Six microphones on a round board listen through holes in the top of a robot's head. Sound from inside the head, mostly its own loudspeakers, must not reach them. Design the seal.

The board's face is flat and 64 mm across. Its six sound holes lie at 25 mm radius, 60 degrees apart, and face 3 mm holes in the shell. The shell's inside is a ball of 166.5 mm radius, whose centre is 161.6 mm below the board's face. A round plastic mount, 36 mm across, fills the middle. Screws there draw the board up to a fixed height, and the thin shell must not be pushed out of shape. One is fitted per head, 200 yearly.

At 25 mm radius the gap is √(166.5² − 25²) − 161.6 = 3.0 mm. Foam 4 mm thick is squeezed by a quarter there, enough to seal without pushing hard on the shell.

A flat ring suits the curved surface if it is narrow. With 43 mm inside and 57 outside, the gap runs from 3.5 mm to 2.4 mm, so the foam is pressed everywhere. A full disc would collide with the mount; this ring clears it by 3.5 mm.

Six 3 mm holes match the sound holes, each with 2 mm of foam on either side. Separate holes also keep the microphones from hearing one another through a shared channel. One ring is easier to place than six small washers. It is die-cut from sheet.

The part in CadQuery (millimetres):

```python
"""Microphone gasket."""

import cadquery as cq

MIC_R = 25
MIC_PORT = 3
MIC_GASKET_T = 4

result = (
    cq.Workplane("XY")
    .circle(MIC_R + 3.5)
    .circle(MIC_R - 3.5)
    .extrude(MIC_GASKET_T)
    .cut(
        cq.Workplane("XY")
        .polarArray(MIC_R, 0, 360, 6)
        .circle(MIC_PORT / 2)
        .extrude(MIC_GASKET_T)
    )
)
```
